This is the fixed body of a low linear stage. It carries two hardened raceways, between which a carriage runs. Sizes are from the mounting face, the centre plane and the tail end.
- Length 382 mm; at most 65 mm wide and 0.7 kg.
- Raceways 3.1 × 6.5 mm, front edges bevelled 1 mm: faces ±14.6, mid-height 10. Their grooves are ground in place.
- Carriage: block 28.2 wide, underside at 3.7; wings from ±19.5 outward, above 26; webs above 28.1.
- A strip 33 wide lies at 27.5, on magnets 1.5 × 1.5.
- Machine plate: rows at ±21.5, at 20, 50, 150, 250 and 350, M5 from below or M4 from above; 5 mm dowels at 85 and 315 in one row.
- End screws at ±20.5, height 12.5: M3 at the tail, M4 at the motor end, 2.1 kN each. Tail cap: M3 at ±17, height 4.5. Motor-end pins: 3 mm at ±21, height 4.5.
- M3 square nuts along both sides, height 12.8.
- Pitch moment 38 N m. 1,500 a year.

Everything along the travel has one section, so the base is an extrusion in 6063-T6, sawn, machined and anodised. About 530 mm² over 382 mm gives 0.55 kg; steel would weigh 1.6 kg.

The channel is 29.6 mm wide over a 3.2 mm floor, which leaves the carriage 0.5 mm below. The raceway seats are machined into its walls, and lips beside them are rolled over the bevels. That locks the raceways without screws, and grinding follows.

The outside steps in three. A 52 mm foot leaves an overhang on each side. The 58 mm ledge, 18 mm high, holds the screw rows and the T-slots, and an M4 head on it tops out at 22, under the wings at 26. The 35 mm ridge carries the strip at 27.5, with a rebate for each magnet.

The plate's holes are drilled 4.4 mm through and threaded M5 for 13 mm, so either screw fits. The tail's upper M3 threads are 9 mm deep, and their screws fill 7 mm of that, because they carry the end stop's pull.

The model, in CadQuery:

```python
"""Base."""

import cadquery as cq

STROKE = 250
BODY_L = STROKE + 216
PITCH = {1.6: 0.35, 2: 0.4, 2.5: 0.45, 3: 0.5, 4: 0.7, 5: 0.8}  # ISO coarse threads
CAP_L, HOUSING_L = 10, 74
BASE_L = BODY_L - CAP_L - HOUSING_L
BASE_W, FOOT_W, RIDGE_W = 58, 52, 35
BAND_Z, LEDGE_Z, RIDGE_Z = 7.5, 18, 27.5
LEDGE_EDGE, BASE_EDGE = 1, 0.5
CHANNEL_W, FLOOR_Z = 29.6, 3.2
SLOT_Z, SLOT_MOUTH, SLOT_H, SLOT_LIP, SLOT_DEPTH = 12.8, 3.4, 5.7, 1.3, 4  # T-slots for DIN 562 M3 nuts
MAGNET_W, MAGNET_H, MAGNET_PLAY = 1.5, 1.5, 0.1  # in a rebate along each side of the channel
MOUNT_XS, MOUNT_Y, MOUNT_BORE, MOUNT_THREAD_L = (20, 50, 150, 250, 350), 21.5, 4.4, 13  # M5 from below, M4 from above
BASE_DOWEL_XS, BASE_DOWEL_D, BASE_DOWEL_DEPTH = (85, 85 + STROKE - 20), 5, 6  # 5 H7
UPPER_SCREW, LOWER_SCREW = (20.5, 12.5), (17, 4.5)  # y and z of the screws in the base's ends
CAP_THREAD_L, TAIL_THREAD_L, HOUSING_THREAD_L = 7, 9, 9.5
PIN_AT = (21, 4.5)
PIN_D = 3
PIN_DEPTH = 5
PIN_PRESS = 0.02
PIN_LEAD_IN = 0.3
ROW_Z = 10
RACE_FACE_Y = 14.6
RACE_T = 3.1
RACE_H = 6.5
RACE_BEVEL = 1
SIDES = (-1, 1)


def drill_depth(size, thread_l):
    """A blind tapped hole is drilled two pitches deeper than its thread."""
    return thread_l + 2 * PITCH[size]


def tapped(end, points, size, thread_l):
    return (
        end.pushPoints(points).hole(size, thread_l)
        .pushPoints(points).hole(size - PITCH[size], drill_depth(size, thread_l))
    )


def pair(y, z):
    return [(s * y, z) for s in SIDES]


def base_outline(slots):
    """The outside of the base from foot to ridge, on +y."""
    foot, side, ridge, e = FOOT_W / 2, BASE_W / 2, RIDGE_W / 2, BASE_EDGE
    return [(foot - e, 0), (foot, e), (foot, BAND_Z), (side - e, BAND_Z), (side, BAND_Z + e), *slots, (side, LEDGE_Z - LEDGE_EDGE),
            (side - LEDGE_EDGE, LEDGE_Z), (ridge + e, LEDGE_Z), (ridge, LEDGE_Z + e), (ridge, RIDGE_Z - e), (ridge - e, RIDGE_Z)]


def channel_outline():
    """The inside of the base from ridge to floor, on +y. The lips beside the seats are rolled over the raceways' bevels."""
    wall, seat_y, rebate_y = CHANNEL_W / 2, RACE_FACE_Y + RACE_T, CHANNEL_W / 2 + MAGNET_W + MAGNET_PLAY
    low, high, lip = ROW_Z - RACE_H / 2, ROW_Z + RACE_H / 2, RACE_FACE_Y + RACE_BEVEL - CHANNEL_W / 2
    return [(rebate_y, RIDGE_Z), (rebate_y, RIDGE_Z - MAGNET_H), (wall, RIDGE_Z - MAGNET_H),
            (wall, high - lip), (wall + lip, high), (seat_y, high),
            (seat_y, low), (wall + lip, low), (wall, low + lip), (wall, FLOOR_Z)]


def base_section():
    """The finished section, in y and z."""
    side = BASE_W / 2
    t_slot = [(side, -SLOT_MOUTH), (side - SLOT_LIP, -SLOT_MOUTH), (side - SLOT_LIP, -SLOT_H), (side - SLOT_DEPTH, -SLOT_H)]
    t_slot = [(y, SLOT_Z + h / 2) for y, h in t_slot] + [(y, SLOT_Z - h / 2) for y, h in reversed(t_slot)]
    half = base_outline(t_slot) + channel_outline()
    return half + [(-y, z) for y, z in reversed(half)]


MOUNT_HOLES = [(x, s * MOUNT_Y) for x in MOUNT_XS for s in SIDES]
BASE_DOWELS = [(x, -MOUNT_Y) for x in BASE_DOWEL_XS]

base = cq.Workplane("YZ").polyline(base_section()).close().extrude(BASE_L)

# Underside
base = (
    base.copyWorkplane(cq.Workplane("XY"))
    .pushPoints(MOUNT_HOLES).circle(MOUNT_BORE / 2).cutBlind(LEDGE_Z)
    .pushPoints(MOUNT_HOLES).circle(5 / 2).cutBlind(MOUNT_THREAD_L)
    .pushPoints(BASE_DOWELS).circle(BASE_DOWEL_D / 2).cutBlind(BASE_DOWEL_DEPTH)
)

# Cap end
base = base.faces("<X").workplane(origin=(0, 0, 0))
base = tapped(base, pair(*UPPER_SCREW), 3, TAIL_THREAD_L)
base = tapped(base, pair(*LOWER_SCREW), 3, CAP_THREAD_L)

# Housing end
base = base.faces(">X").workplane(origin=(BASE_L, 0, 0))
base = tapped(base, pair(*UPPER_SCREW), 4, HOUSING_THREAD_L)
base = base.pushPoints(pair(*PIN_AT)).cskHole(PIN_D - PIN_PRESS, PIN_D - PIN_PRESS + 2 * PIN_LEAD_IN, 90, PIN_DEPTH)

result = base
```
